- Keeps a small coil spring in an open pocket on the side of a drone's arm hinge.
- Datum: the hinge's pivot axis on the side face; x outward along the arm, z up.
- Pocket: from x = -30.5 to -14 mm, around z = 11.5, up to 7.5 mm high at its inner end. The spring is 3.6 mm in diameter and pushes along x.
- Lock bar: comes out through a slot 10.7 x 4.06 mm with 1.2 mm corners, centred at x = -15.65, z = 11.47. It slides the slot's full length.
- A button on the bar travels 1.2 mm off the side face.
- Screws: M2.5 threads at x = -15, z = 3 and z = 20.
- Pivot pin head: 7.5 mm across, at the datum.
- Both sides of each hinge need one: 2,400 a year.

With only 1.2 mm under the button, this has to be a flat sheet. I choose 0.91 mm 5052 aluminium, which leaves 0.29 mm for the button to slide over. The spring pushes along the face, so the lid only stops it from bowing out, and thin sheet is enough.

The lid is 25.5 x 24 mm with 2 mm corners. It runs 2.5 mm past the pocket's inner end, and stops 3.7 mm short of the pin's head. Its slot is 0.25 mm larger all round than the one behind, so the bar bears on the hinge and never on the lid.

Two 2.9 mm holes take the screws above and below the slot. Laser cutting makes the whole outline in one pass, and with no bends or countersinks the same piece fits either side of the hinge. It's tumbled and anodised.

The part in FreeCAD (millimetres):

```python
"""Spring cover, drawn flat from the pivot's axis: y here is the brief's z, and the thickness runs along z."""

import FreeCAD as App
import Part
from FreeCAD import Vector

M25_CLEAR = 2.9
LOCK_X, LOCK_Z, LOCK_D, LOCK_FLATS = -14, 11.5, 5, 4
LOCK_TRAVEL, LOCK_SLOT, LOCK_SLOT_R = 4.5, 4.06, 1.2
LOCK_TAKE_UP = 1.2
LOCK_ROOF = LOCK_Z + LOCK_FLATS / 2
LOCK_SLOT_Z = LOCK_ROOF - LOCK_SLOT / 2
LID_T, LID_FRONT, LID_BACK, LID_H = 0.91, -7.5, -33, 24
LID_SCREWS = [(-15, LOCK_Z - 8.5), (-15, LOCK_Z + 8.5)]


def rounded_plate(x, y, length, width, radius):
    """Plate of the lid's thickness, centred on x, y, with its upright edges rounded."""
    plate = Part.makeBox(length, width, LID_T, Vector(x - length / 2, y - width / 2, 0))
    uprights = [e for e in plate.Edges if abs(e.CenterOfMass.z - LID_T / 2) < 1e-3]
    return plate.makeFillet(radius, uprights)


def lock_slot(play=0):
    return rounded_plate(
        LOCK_X + (LOCK_TAKE_UP - LOCK_TRAVEL) / 2,
        LOCK_SLOT_Z,
        LOCK_TRAVEL + LOCK_D + LOCK_TAKE_UP + play,
        LOCK_SLOT + play,
        LOCK_SLOT_R,
    )


lid = rounded_plate((LID_FRONT + LID_BACK) / 2, LOCK_Z, LID_FRONT - LID_BACK, LID_H, 2)
lid = lid.cut(lock_slot(0.5))
for x, y in LID_SCREWS:
    lid = lid.cut(Part.makeCylinder(M25_CLEAR / 2, LID_T, Vector(x, y, 0)))

result = lid
Part.show(result)
```
